An oil-filled thruster works at 3,000 m. Where its shaft leaves the housing, a removable part must carry two rotary seals and close the housing.

Datum: the housing's front face, on the shaft's axis; distances run forward.

- Housing: face 96 mm across, bore 47 mm, three M5 threads at 120° on a 70 mm circle, 13 mm deep.
- A bearing's outer ring fills the bore from 10 mm behind the face.
- The shaft runs in a 25 mm sleeve. The propeller's hub, 60 mm across, begins 22 mm ahead.
- Seals: 25 × 35 × 7 and 25 × 37 × 7 mm, facing opposite ways.
- The oil inside is 0.2 to 0.5 bar above the sea. Neither lip may bear the depth's pressure, so the space between them must be filled with oil and closed by M5 sealing screws.
- Needed: 84 a year.

Everything here is concentric, so I turn it from 6061-T6 and drill the rest. The bore steps from 35 to 37 mm. Both seals go in from the housing end: the smaller passes the larger bore, and each stops on a shoulder of its own. That leaves 4 mm between them for oil. Two ports reach this space, opposite each other, one to fill and one to vent. They lie 30° or more from the three screws.

A 46.92 mm spigot centres the cap in the 47 mm bore and ends 0.1 mm short of the bearing. Its O-ring groove leaves 3.4 mm of wall over the larger bore. The front face stands 20 mm ahead of the housing, 2 mm clear of the hub. The outside tapers from 96 to 84 mm toward the propeller, and the screw heads lie in counterbores 9 mm deep, out of the flow.

The model, in FreeCAD:

```python
"""Seal cap. Takes two shaft seals back to back, each against a shoulder. The space between them is filled with oil and plugged, so that it takes on the sea's pressure.
The housing's front face lies at z = 30, and forward, toward the propeller, is -z."""

import math
import FreeCAD as App
import Part
from FreeCAD import Vector

HUB_Z = (-36, 8)
NOSE_D = 96
NOSE_Z = 30
BEARING_Z = 40
SEAL_Z = (14, 25)
SEAL_D = (35, 37)
SEAL_PORT_Z, SEAL_PORT_SEAT, SEAL_PORT_ANGLES = 23, 43, (90, 270)  # fill and vent of the oil between the seals
SEAL_SCREW_R = 35
GUARD_ANGLES = (0, 120, 240)
Z = Vector(0, 0, 1)


def polar(r, degrees, z=0):
    return Vector(r * math.cos(math.radians(degrees)), r * math.sin(math.radians(degrees)), z)


def turned(corners):
    """Revolves an outline of (radius, z) about z."""
    points = [Vector(r, 0, z) for r, z in corners]
    return Part.Face(Part.makePolygon(points + points[:1])).revolve(Vector(0, 0, 0), Z, 360)


def bosses(points, way, d, length):
    return [Part.makeCylinder(d / 2, length, p, way) for p in points]


spigot, z0, (outer, inner) = 23.46, HUB_Z[1] + 2, [d / 2 for d in SEAL_D]
screws = [polar(SEAL_SCREW_R, a, z0) for a in GUARD_ANGLES]
cap = turned([(13.5, z0), (42, z0), (NOSE_D / 2, NOSE_Z - 4), (NOSE_D / 2, NOSE_Z), (spigot, NOSE_Z), (spigot, 34), (21.9, 34), (21.9, 36.8), (spigot, 36.8),
              (spigot, BEARING_Z - 0.6), (spigot - 0.5, BEARING_Z - 0.1), (inner + 0.5, BEARING_Z - 0.1), (inner, BEARING_Z - 1.6), (inner, SEAL_Z[1]),
              (outer + 0.3, SEAL_Z[1]), (outer, SEAL_Z[1] - 0.5), (outer, SEAL_Z[0]), (13.5, SEAL_Z[0])])
holes = bosses(screws, Z, 5.5, NOSE_Z - z0)
holes += bosses(screws, Z, 9.5, 9)
for a in SEAL_PORT_ANGLES:
    seat = polar(SEAL_PORT_SEAT, a, SEAL_PORT_Z)
    holes += bosses([seat], polar(1, a), 11, 6)
    holes += bosses([seat], polar(-1, a), 5, 10)
    holes += bosses([seat], polar(-1, a), 2.5, SEAL_PORT_SEAT - outer + 1)
for hole in holes:
    cap = cap.cut(hole)

result = cap.removeSplitter()
Part.show(result)
```
